A camera under a drone turns about an upright axis. The part wanted joins the turning motor above to two arms below, between which the camera tilts. Take the datum on the axis, at the top of the arms.

The motor's rotor has four M5 threads on a 64 mm circle, at 45° to the arms, and a cable comes down through its middle. The arms are 8 mm thick and stand 113 mm either side; each has two M4 threads in its top edge, 50 mm apart. A thin round cover, 294 mm inside, slips over the part's rim and is held by four radial M4 screws, 30° either side of the flight line, front and rear. About 8 kg hangs below, at up to 3.8 g, and the motor's peak torque is 6 N m. Twelve are made a year.

Everything meets in one plane, so a flat disc is enough. I cut it by laser from 6061-T6 plate and drill and tap it in a jig.

The rim sets the thickness. It needs M4 threads in its edge, and 8 mm leaves 2 mm on each side of them. The load would need less: 8 kg at 3.8 g is 0.3 kN, so each arm brings 150 N, 90 mm outside the line of the motor's screws. That is 13.5 N m, under 10 MPa. The spare stiffness helps to keep the picture steady.

The disc is 293.8 mm across, 0.1 mm inside the cover all round. A 40 mm hole passes the cable. Four 5.5 mm holes take the motor's screws from below, and four 4.5 mm holes take the arms' screws from above.

Two 76 mm holes, 92 mm ahead of and behind the axis, save weight where no load passes between motor and arms.

CAD program (build123d, mm):

```python
"""Yoke plate. z points up from an origin on the upright axis, 166 mm below the brief's datum, so the underside, which rests on the arms, is at z = 166."""

import math
from build123d import *

PITCH = {3: 0.5, 4: 0.7, 5: 0.8, 6: 1, 8: 1.25, 10: 1.5, 12: 1.75, 16: 2}
CLEAR = {3: 3.4, 4: 4.5, 5: 5.5, 6: 6.6, 8: 9, 10: 11, 12: 12.5}
BALL_R = 150
BALL_WALL = 3
YOKE_Z = 166
YOKE = 8
YOKE_ARM_Y = 109
ACROSS = Plane.YZ.location
FLIP = Rot(180, 0, 0)
LOW = (Align.CENTER, Align.CENTER, Align.MIN)


def ring(radius, count, start=0):
    return [(radius * math.cos(a), radius * math.sin(a)) for a in (math.radians(start + 360 * k / count) for k in range(count))]


def grid(dx, dy, nx=2, ny=2):
    return [(dx * (i - (nx - 1) / 2), dy * (j - (ny - 1) / 2)) for i in range(nx) for j in range(ny)]


def holes(d, *places):
    with Locations(*places):
        Circle(d / 2, mode=Mode.SUBTRACT)


def boss(d, z0, z1, *places, mode=Mode.ADD):
    """A cylinder from z0 to z1 along the z of each place."""
    with Locations(*[(p if isinstance(p, Location) else Pos(*p)) * Pos(0, 0, (z0 + z1) / 2) for p in places or [Pos()]]):
        Cylinder(d / 2, abs(z1 - z0), mode=mode)


def bore(d, z0, z1, *places):
    boss(d, z0, z1, *places, mode=Mode.SUBTRACT)


def drilled(d, depth, *places):
    """A blind hole down the z of each place, with the drill's point."""
    bore(d, -depth, 0, *places)
    with Locations(*[p * Pos(0, 0, -depth) * FLIP for p in places]):
        Cone(d / 2, 0, 0.3 * d, align=LOW, mode=Mode.SUBTRACT)


def tapped(d, depth, *places):
    drilled(round(d - PITCH[d], 1), depth + 3 * PITCH[d], *places)
    bore(d, -depth, 0, *places)


def shroud_screws(radius):
    return [Rot(0, 0, a) * Pos(radius, 0, YOKE_Z + YOKE / 2) * ACROSS for a in (30, 150, 210, 330)]


with BuildPart() as plate:
    with BuildSketch(Plane.XY.offset(YOKE_Z)):
        Circle(BALL_R - BALL_WALL - 0.1)
        holes(40, (0, 0))
        holes(CLEAR[5], *ring(32, 4, 45))
        holes(CLEAR[4], *grid(50, 2 * YOKE_ARM_Y + YOKE))
        holes(76, (92, 0), (-92, 0))
    extrude(amount=YOKE)
    tapped(4, 10, *shroud_screws(BALL_R - BALL_WALL - 0.1))

result = plate.part
```
